Liquid resin is poured over the crimped ends of five contacts in a car charging plug. Something must keep it from running forward into the sockets.

- The place for it is a round nylon pocket, 31 mm across and 4 mm deep, with a flat floor. A flat, slotted retainer closes it from behind. One 2.9 mm screw holds it. Its slots are open behind and leave about 70 mm² free around the contacts.
- A 7 mm post stands in the pocket's centre.
- Five round contacts pass through. From the centre, in mm (x across, y up):
  - two of 7.5 at ±7.85, 6.8
  - one of 6.5 at 0, −10.6
  - two of 5 at ±10.65, −5.6
- The contacts are pushed through from behind once the seal is in place. Their leading ends are thinner: 6, 5 and 3.4 mm.
- It must hold the resin until it sets, with no other sealant.
- The air reaches 50 °C, and two contacts carry 32 A.
- Quantity: 20,000 a year.

Resin can creep past the pocket's wall, the post or any contact, so one disc has to grip all seven surfaces. I compression-mould it in silicone over core pins. Silicone stays elastic beside warm contacts and stretches as they are pushed through.

The disc is 31.6 mm across for the 31 mm pocket, and every hole is 0.6 mm smaller than what passes through it: 6.4 mm for the post, and 6.9, 5.9 and 4.4 mm for the contacts. Those holes still clear the contacts' thinner leading ends, so only the thicker bodies drag on the rubber.

It is 3.5 mm thick. The pocket's full depth of 4 mm would be about 12% more rubber than fits, some 250 mm³, and silicone hardly compresses. Through the 70 mm² left free in the retainer's slots, the surplus would have to rise over 3 mm in narrow gaps. One small screw cannot be relied on to force it there, so the retainer would not close flat. At 3.5 mm the disc has about 2% less rubber than the pocket holds, and still grips all seven surfaces by 0.6 mm.

The tightest spot is outside the two 5 mm contacts. There the web is 1.6 mm wide when free and about 1.0 mm when fitted, a squeeze of over a third. The thinner disc and this squeeze both need testing.

CAD program (OpenSCAD, mm):

```openscad
// Contact seal.

$fn = 96;

NECK = 7;
SEAL_END = 11;
THICK = SEAL_END - NECK - 0.5;  // the tight fit swells it almost to the pocket's depth
CUP = 31;
POST = 7;
// [places, body diameter]; the places are to SAE J1772
CONTACTS = [
    [[[-7.85, 6.8], [7.85, 6.8]], 7.5],      // power
    [[[0, -10.6]], 6.5],                     // earth
    [[[-10.65, -5.6], [10.65, -5.6]], 5]     // signal
];
eps = 0.01;

// Drafted bosses or cored holes: d across at the tip, wider toward the root.
// over lengthens both ends along the same draft.
module pegs(spots, d, tip, root, draft = 0.6, over = 0) {
    slope = tan(draft);
    for (p = spots)
        translate([p[0], p[1], root - over])
            cylinder(h = tip - root + 2 * over,
                     r1 = d / 2 + (tip - root + over) * slope,
                     r2 = d / 2 - over * slope);
}

difference() {
    pegs([[0, 0]], CUP + 0.6, THICK, 0);
    pegs([[0, 0]], POST - 0.6, THICK, 0, over = eps);
    for (c = CONTACTS)
        pegs(c[0], c[1] - 0.6, THICK, 0, over = eps);
}
```
